If a bush in the wire feeder fails, its frame can take up the welding voltage, up to 113 V. We want a second barrier between feeder and robot: this piece, which also carries the feeder.

Datum: middle of the rear edge, x forwards, y to the left.
- Below: a steel support, 160 × 108 mm, 4 mm thick, with M4 threads at x = 41 and 121, y = ±32, and 10 mm holes at x = 14 and 146, y = ±33.
- Above: the feeder's steel base plate, 3 mm thick, with M4 clearance holes at x = 14 and 146, y = ±33.
- Under that plate an M6 cap screw head, 10 mm across and 6 mm high, stands down at x = 61, y = 4, and a second one at x = 166, y = 4.

No metal may bridge from top to bottom. The feeder weighs 7 kg; allow 200 N in any direction, 100 mm above the plate. Workshop dust, up to 45 °C. 1,500 pieces a year.

The piece must insulate, stay stiff and hold threads, which phenolic laminate does. It is milled from plate, since an outline and a few holes don't justify a mould.

No screw may go right through both steels, so there are two separate sets. One set fixes the plate to the support: its heads sit in 8 mm counterbores, 6 mm deep, and a 2.2 mm button head then stays 3.8 mm below the feeder's base. The other set holds the feeder in M4 threads cut into the laminate.

That sets the thickness at 10 mm. An M4 x 12 screw through the 3 mm base engages 9 mm and stops 1 mm above the support's top face. There it stands over the middle of a 10 mm hole, which keeps it at least 3 mm from the steel. A push of 200 N at 100 mm height lifts two screws with 200 × 100 / 66 = 303 N, about 150 N each, little for 9 mm of thread.

A 14 mm hole clears the M6 head at x = 61. It leaves 2 mm of air round it and 4 mm below. The second head hangs 1 mm ahead of the front edge, and 4 mm from the support.

The model, in CadQuery:

```python
"""Feeder insulator. The origin lies in the plane of the top face, 226 mm ahead of the middle of the rear edge: x here is the brief's x less 226."""

import cadquery as cq

CLEARANCE = {4: 4.5}
COUNTERBORE = {4: 8}
WEDGE_FROM = -226
WEDGE_TO = -66
WEDGE_HALF = 54
INSULATOR_T = 10


def grid(xs, ys):
    return [(x, y) for x in xs for y in ys]


INSULATOR_SCREW_GRIP = 4
INSULATOR_SCREWS = grid((-185, -105), (-32, 32))
FEEDER_SCREWS = grid((-212, -80), (-33, 33))
FRAME_SCREW_HEAD = (-165, 4)

plate = (
    cq.Workplane("XY", origin=(WEDGE_FROM, 0, -INSULATOR_T))
    .box(WEDGE_TO - WEDGE_FROM, 2 * WEDGE_HALF, INSULATOR_T, centered=(False, True, False))
    .edges("|Z")
    .fillet(3)
    .faces(">Z")
    .workplane(origin=(0, 0, 0))
    .pushPoints(INSULATOR_SCREWS)
    .cboreHole(CLEARANCE[4], COUNTERBORE[4], INSULATOR_T - INSULATOR_SCREW_GRIP)
    .pushPoints(FEEDER_SCREWS)
    .hole(4)
    .pushPoints([FRAME_SCREW_HEAD])
    .hole(14)
)

result = plate
```
